In a breaker's spring mechanism the drive lever rocks between two side plates, on a stub from each plate. Please design the stub.

Distances run inward from the plate's inner face. The plate is 4 mm thick and has an 8.1 mm hole. The lever's cheek is 4 mm thick, from 14.5 to 18.5 mm, with a 9.1 mm eye. The stub must also keep the cheek from drifting toward the plate. The space is free up to 22 mm.

A charging cam turns between plate and cheek, from 6 to 12 mm. Its crest comes within 4.8 mm of the stub's axis.

With the spring charged, the cheek loads each stub with 1,550 N across its axis. The lever swings up to 46° at every closing, in greased, dry surroundings. 6,000 stubs a year.

The cam decides the shape. Its crest leaves 4.8 mm to the axis, so the stub has a neck 8.4 mm in diameter there, 0.6 mm clear. The neck runs from 5.5 to 12.5 mm, half a millimetre beyond the cam on each side.

This neck is the weakest section. The load acts 11 mm from its root: 1,550 N x 11 mm = 17 N m, which gives 293 MPa on 58 mm³. That calls for bolt steel, 23MnB4, which still lets the tail be riveted.

Toward the plate a collar 22 mm across and 5.5 mm thick spreads the moment. An 8 mm shank goes through the plate, and its end is spun over behind it.

Beyond the neck a short shoulder of 11 mm diameter stops the cheek with 0.2 mm of play. The journal is 9 mm in diameter and 4.2 mm long. The stub is turned from 22 mm bar and blackened.

CAD program (OpenSCAD, mm):

```openscad
// Lever spindle. One of the two stubs on which the drive lever rocks, with 1,550 N each; the cam's crest passes through its neck.

$fn = 96;

PLAY = 0.2;
RIVET_HEAD = 1.2;
PLATE_X = 31;
PLATE_T = 4;
CHEEK_X = 12.5;
CHEEK_T = 4;
CAM_X = 19;
CAM_T = 6;
NECK_D = 8.4;
SPINDLE_NECK = [PLATE_X - CAM_X - CAM_T - 0.5, PLATE_X - CAM_X + 0.5];

// The length of the first k steps.
function reach(steps, k) = k == 0 ? 0 : reach(steps, k - 1) + steps[k - 1][1];

// Revolves steps [diameter, length] about z, from z = start, and breaks the two end edges.
module turned(start, steps, edge = 0.3) {
    points = [for (k = [0 : len(steps) - 1], end = [0, 1])
        [steps[k][0] / 2, start + reach(steps, k + end)]];
    first = points[0][0];
    last = points[len(points) - 1][0];
    z = points[len(points) - 1][1];

    rotate_extrude()
        polygon([
            [0, start],
            [first - edge, start],
            [first, start + edge],
            for (i = [1 : len(points) - 2]) points[i],
            [last, z - edge],
            [last - edge, z],
            [0, z]
        ]);
}

// A stud that stands on z = 0, its tail spun over behind a plate as thick as grip.
module riveted_stud(shank, grip, steps) {
    turned(-grip - RIVET_HEAD, concat([[shank + 2, RIVET_HEAD], [shank, grip]], steps));
}

first = SPINDLE_NECK[0];
last = SPINDLE_NECK[1];

riveted_stud(8, PLATE_T, [
    [22, first],
    [NECK_D, last - first],
    [11, PLATE_X - CHEEK_X - CHEEK_T - PLAY - last],
    [9, CHEEK_T + PLAY]
]);
```
